Design the spring-loaded pin that keeps a pneumatic slit valve shut when air fails, by sliding through the cylinder's wall and catching under the piston's collar. Measured inward along the pin's axis from the cylinder's flat side, a 16 mm chamber ends at 7.5 mm, an 8 mm hole meets the 60 mm bore at 11 mm, and the pin must reach 14 mm to catch the 59 mm collar, whose underside slopes 25° to that axis; it withdraws 3 mm, to a vented cap on the flat side, its 9 mm spring bears at 5.5 mm, and an M3 screw through the cap must draw it back. Opening air at 0.5 to 0.6 MPa enters the chamber's floor through a 2 mm airway 6 mm off the axis and must free the pin while pressing the piston on it with 1,571 mm² x 0.6 = 943 N; make 300 a year, for 750,000 cycles each.

Air has to free this pin while the piston leans on it, so the nose's shape matters most. On a square nose, friction of 0.15 at collar and hole would hold it with 2 x 0.15 x 943 = 283 N, against 201 mm² x 0.6 = 121 N of air. A 25° cone matches the collar and turns the piston's load into an outward push. Whether it also holds without air depends on spring and friction, and is to be tested.

I turn the pin from 16MnCr5 and case-harden it, because the nose rubs on the piston every cycle. Strength is ample: 943 N, at most 3 mm inside the bore, bends the nose at the wall with 943 x 3 / 49 mm³ = 58 MPa.

The nose is 7.92 mm in diameter and reaches 3 mm into the bore, for 2.5 mm of catch. The 15.92 mm head carries a 1.5 mm O-ring, squeezed about 0.25 mm. A 10 mm land, 0.5 mm high, keeps the head off the chamber's floor, so air spreads under it. A 9.5 mm pocket seats the spring, with the M3 thread in its floor.

The part in OpenSCAD (millimetres):

```openscad
// Lock pin. Opening air works on its head and drives it back against its spring; the nose is too steep to bind under the piston.

$fn = 96;
eps = 0.01;

// M3
THREAD_D = 3;
PITCH = 0.5;
TAP_DRILL = 2.5;
PLAY = 0.04;  // off the shaft of a slip fit
CYLINDER_W = 82;
BORE = 60;
LOCK_D = 16;
LOCK_DEPTH = 7.5;
LOCK_HEAD = 4;
LOCK_LAND = 10;
LOCK_TRAVEL = 3;
LOCK_GROOVE = [2, 1.25];  // width, depth
NOSE_D = 8;
NOSE_ANGLE = 25;
RELEASE_THREAD = 4.5;
LOCK_POCKET_D = 9.5;
PIN_POCKET = 5.5;
LOCK_WALL = (CYLINDER_W - BORE) / 2;
NOSE_R = NOSE_D / 2 - PLAY;
NOSE_SLOPE = tan(NOSE_ANGLE);
LOCK_L = LOCK_WALL + LOCK_TRAVEL;
LOCK_SEAL_AT = LOCK_TRAVEL + LOCK_HEAD / 2;
LOCK_OUTLINE = [
    [NOSE_R - LOCK_TRAVEL * NOSE_SLOPE, -LOCK_L],
    [NOSE_R, -LOCK_WALL],
    [NOSE_R, -LOCK_DEPTH],
    [LOCK_LAND / 2, -LOCK_DEPTH],
    [LOCK_LAND / 2, -LOCK_TRAVEL - LOCK_HEAD],
    [LOCK_D / 2 - PLAY, -LOCK_TRAVEL - LOCK_HEAD],
    [LOCK_D / 2 - PLAY, -LOCK_TRAVEL]
];

module bore(d, depth) {
    translate([0, 0, -depth])
        cylinder(d = d, h = depth + eps);
}

// A blind thread, drilled two pitches deeper.
module tapped(thread) {
    bore(THREAD_D, thread);
    bore(TAP_DRILL, thread + 2 * PITCH);
}

module hoop(d0, d1, z0, z1) {
    rotate_extrude()
        translate([d0 / 2, z0])
            square([(d1 - d0) / 2, z1 - z0]);
}

width = LOCK_GROOVE[0];
deep = LOCK_GROOVE[1];

difference() {
    rotate_extrude()
        polygon(concat([[0, -LOCK_L]], LOCK_OUTLINE, [[0, -LOCK_TRAVEL]]));
    hoop(LOCK_D - 2 * deep, LOCK_D + 1, -LOCK_SEAL_AT - width / 2, -LOCK_SEAL_AT + width / 2);
    bore(LOCK_POCKET_D, PIN_POCKET);
    translate([0, 0, -PIN_POCKET])
        tapped(RELEASE_THREAD);
}
```
